On the end of a hollow motor shaft, this part carries an encoder ring, and the bearing and seal round a slower tube that runs through the shaft.

Heights are from the shaft's shoulder.

- Shaft end: 22.6 mm in diameter and 3.8 mm long, with two small flats 90° apart.
- Seal on the 20 mm tube: 26 mm outside, 3 mm wide, just beyond the shaft's end.
- Ball bearing: 20 × 27 × 4 mm, from 7.1 to 11.1 mm.
- Encoder ring: 29 mm bore, 32 mm outside, 3 mm wide, from 8.9 mm.
- The brake's magnet, with a 33 mm bore, must come off over everything.
- Up to 3,000 rpm. The ring and the bearing must run true to the shaft.
- Gear grease must not pass to the brake.
- Removable for service, with its screws reachable once the magnet is off. 1,500 a year.

Four round seats have to share one axis, so this is a turned part, with all its seats cut in the first chucking. The bearing needs 27 mm and the ring has a 29 mm bore, which leaves a wall of only 1 mm between them. That is why it is C45 steel and not aluminium.

Inside, the bore steps from 22.6 mm for the shaft to 26 mm for the seal and 27 mm for the bearing, each reached from the same end. Outside, a 30.5 mm body ends in a shoulder at 8.9 mm, against which the encoder ring is bonded. Everything stays below the magnet's 33 mm bore.

Two M2 set screws, 90° apart and 1.9 mm from the end, bear on the shaft's flats. The burrs they raise stay below the fit, so the hub comes off again. Sealant on the shaft seat stops grease from creeping round the seal.

The part in FreeCAD (millimetres):

```python
"""Encoder hub arm. On the motor shaft's end: carries the motor's encoder ring, the bearing that centres the cable tube, and the seal round it. Its set screws lie open once the brake's magnet is off. It is drawn where it sits in its joint: z runs from the joint's output face, and the shaft's shoulder lies at z = 114.8."""

import math
import FreeCAD as App
import Part
from FreeCAD import Vector

GRIP = 0.02  # play under the bonded encoder ring; the bearing is pressed in with half as much interference
LEAD_IN = 0.4
SHIM = 0.2  # as drawn; a bearing's shim is chosen by the bearing's measured width

BRAKE_COIL, BRAKE_STAGE, BRAKE_SPIGOT = 8, 5, 1.5  # a stage is a disc and its plate
SET_SCREW, SET_SCREW_ANGLES, SET_FLAT = (2, 2.5), (90, 180), 0.2  # thread and length, angles, and depth of the shaft's flats that they bear on
SPLINE_STEP = 1.5
LEDGE = 0.8

ball, steady, spigot = (25, 37, 7), (20, 27, 4), 22.6
shaft_seal, tube_seal, spring_fitted = (25, 32, 4), (20, 26, 3), 2
encoder = (29, 32)
spline, cup, disc = 14, 23.8, 2.5
roller = (60, 90, 13)
stack, discs = 18, 2

# The joint's stations lie along z, inward from the output face.
roller0 = 6
roller1 = roller0 + roller[2]
cup0 = roller1 + disc
spline0 = cup0 + cup
spline1 = spline0 + spline
seal0 = spline1 + SPLINE_STEP + 0.1
spring0 = seal0 + shaft_seal[2] + LEDGE
front0 = spring0 + spring_fitted
front1 = front0 + ball[2]
stack0 = front1 + 1.2
stack1 = stack0 + stack
back = stack1 + 2
rear0 = back + LEDGE + SHIM
rear1 = rear0 + ball[2]
case1 = rear1 + BRAKE_SPIGOT
brake_length = BRAKE_COIL + BRAKE_STAGE * discs
brake1 = case1 + brake_length
spigot0, steady0, motor_ring = brake1 - BRAKE_COIL - 0.6, brake1 - 1.5, brake1 + 0.3
shaft1, steady1 = steady0 - tube_seal[2] - 0.3, steady0 + steady[2]


def polar(radius, angle, z=0.0):
    return Vector(radius * math.cos(math.radians(angle)), radius * math.sin(math.radians(angle)), z)


def half_section(points):
    """The sketch of a revolved body, from its points in the XZ plane."""
    return Part.Face(Part.makePolygon(points + points[:1]))


def steps(start, *lands):
    """One side of a turned piece, from its start along (diameter, z where it ends) lands."""
    points = []
    for d, end in lands:
        points += [Vector(d / 2, 0, start), Vector(d / 2, 0, end)]
        start = end
    return points


def turned(outside, inside):
    """The half section of a turned ring, with a lead-in on every outer corner."""
    corners, points = outside + inside[::-1], []
    for a, b, c in zip(corners[-1:] + corners, corners, corners[1:] + corners):
        size = min(LEAD_IN, math.floor(4 * min((a - b).Length, (c - b).Length)) / 10)
        if size and (b - a).cross(c - b).y < 0:
            points += [b + (a - b).normalize() * size, b + (c - b).normalize() * size]
        else:
            points.append(b)
    return points


def set_screw_holes(bore, outside, z):
    depth = (outside - bore) / 2 + SET_FLAT
    return [Part.makeCylinder(SET_SCREW[0] / 2, depth, polar(outside / 2, angle, z), polar(-1, angle)) for angle in SET_SCREW_ANGLES]


section = turned(steps(spigot0, (encoder[0] + 1.5, motor_ring), (encoder[0] - GRIP, steady1)),
                 steps(spigot0, (spigot, shaft1), (tube_seal[1], steady0), (steady[1] - GRIP / 2, steady1)))

piece = half_section(section).revolve(Vector(0, 0, 0), Vector(0, 0, 1), 360)
for hole in set_screw_holes(spigot, encoder[0] + 1.5, (spigot0 + shaft1) / 2):
    piece = piece.cut(hole)

result = piece
Part.show(result)
```
